- The moving table of a belt-driven axis: it joins four wheels, the belt's two ends and the customer's load.
- Datum: the table's centre, x along the rail.
- Wheel axles are M5 screws at y = ±19.84 mm. On the −y side they stand on plain spacers; on the +y side on eccentric spacers with a 7.14 mm round collar, 2.5 mm long, which turns for adjustment.
- The same table should fit rails whose wheels stand 10 or 20 mm further out on each side.
- Belt: 5 mm wide, 2.4 mm thick over its teeth, arriving at y = 0 at both ends, about 3.5 mm below the top face. Pull up to 94 N.
- Load: 5 kg, its centre over the datum and up to 50 mm above the top face, accelerated at 5 m/s². It fixes to M5 holes that suit 20-series profile.
- Length up to 100 mm; the ends strike the axis's stops.
- 200 a year, indoors.

The table is one flat plate, 90 x 104 x 3 mm in 6061-T6, laser-cut. The four wheel holes are drilled in a jig, because they set how the wheels run.

The wheels stand 64 mm apart along the rail. Acceleration tips the load by 25 N × 53.5 mm, which is 21 N a pair over that base, or 10.5 N a wheel. Each carries 12 N of payload, so none lifts.

Holes on the −y side are 5.1 mm; those on the +y side are 7.2 mm, for the collars. Further rows 10 and 20 mm out suit the wider rails.

At each end the middle one of three slots, each 3 mm wide, leaves a 4 mm bar at the edge, round which the belt folds. Taken as a simple beam 11 mm long, the bar sees 94 × 11 / 4 = 259 N mm on 8 mm³, or 32 MPa.

The load's M5 holes lie on a 10 mm grid, with four more on a 40 mm circle.

CAD program (CadQuery, mm):

```python
"""Gantry plate."""

import math
import cadquery as cq

MODULE = 20
SLOT_MOUTH = 9.2
M5_CLOSE = 5.1
LEAD_IN = 0.3
PLATE_T, PLATE_CORNER = 3, 3
GRID = 10
GANTRY_LENGTH, GANTRY_WIDTH = 90, 104
GANTRY_CIRCLE = 40
GANTRY_GRID = {0: (0, 1, -1), 1: (0, 2, 3, -2, -3), 2: range(-4, 5)}  # grid row along the rail: its places across
WHEEL_BASE = 64
WHEEL_ROWS = (0, 10, 20)  # further out, for rails of 40 and 60
ECCENTRIC_HOLE = 7.2
CROSS_SLOT = 26
BELT_SLOT_LENGTH, BELT_SLOT_WIDTH, BELT_SLOT_PITCH, BELT_BAR = 11, 3, 25, 4
WHEEL_D, WHEEL_WIDTH, WHEEL_FLANK = 23.89, 10.23, 2.56
WHEEL_PRELOAD = 0.06  # by which the eccentrics press each wheel into its slot
SIDE_Y = MODULE / 2
WHEEL_Y = SIDE_Y + WHEEL_D / 2 - (SLOT_MOUTH - WHEEL_WIDTH) / 2 - WHEEL_FLANK - WHEEL_PRELOAD
WHEEL_HOLES = [(sx * WHEEL_BASE / 2, sy * WHEEL_Y) for sy in (-1, 1) for sx in (-1, 1)]


def at_places(edge, places):
    center = edge.Center()
    return any(math.dist((center.x, center.y), place) < 0.01 for place in places)


plate = (
    cq.Workplane("XY")
    .rect(GANTRY_LENGTH, GANTRY_WIDTH)
    .extrude(PLATE_T)
    .edges("|Z")
    .fillet(PLATE_CORNER)
    .faces(">Z")
    .workplane(origin=(0, 0, 0))
    # Tool face: M5 on the 10 mm grid of the 20-series extrusions, and on a 40 mm circle
    .pushPoints([(row * GRID, k * GRID) for row in range(-2, 3) for k in GANTRY_GRID[abs(row)]])
    .hole(M5_CLOSE)
    .polarArray(GANTRY_CIRCLE / 2, 45, 360, 4)
    .hole(M5_CLOSE)
    .pushPoints([(-WHEEL_BASE / 2, 0), (WHEEL_BASE / 2, 0)])
    .slot2D(CROSS_SLOT, M5_CLOSE, 90)
    .cutBlind(-PLATE_T)
)

# Wheel holes: plain on the near side, for eccentric collars on the far side
for side, d in ((-1, M5_CLOSE), (1, ECCENTRIC_HOLE)):
    plate = plate.pushPoints(
        [(k * WHEEL_BASE / 2, side * (WHEEL_Y + out)) for k in (-1, 0, 1) for out in WHEEL_ROWS]
    ).hole(d)

plate = (
    plate
    .rarray(GANTRY_LENGTH - 2 * BELT_BAR - BELT_SLOT_WIDTH, BELT_SLOT_PITCH, 2, 3)
    .slot2D(BELT_SLOT_LENGTH, BELT_SLOT_WIDTH, 90)
    .cutBlind(-PLATE_T)
    .faces("<Z")
    .edges("%CIRCLE")
    .filter(lambda edge: at_places(edge, WHEEL_HOLES))
    .chamfer(LEAD_IN)  # for the collars
)

result = plate
```
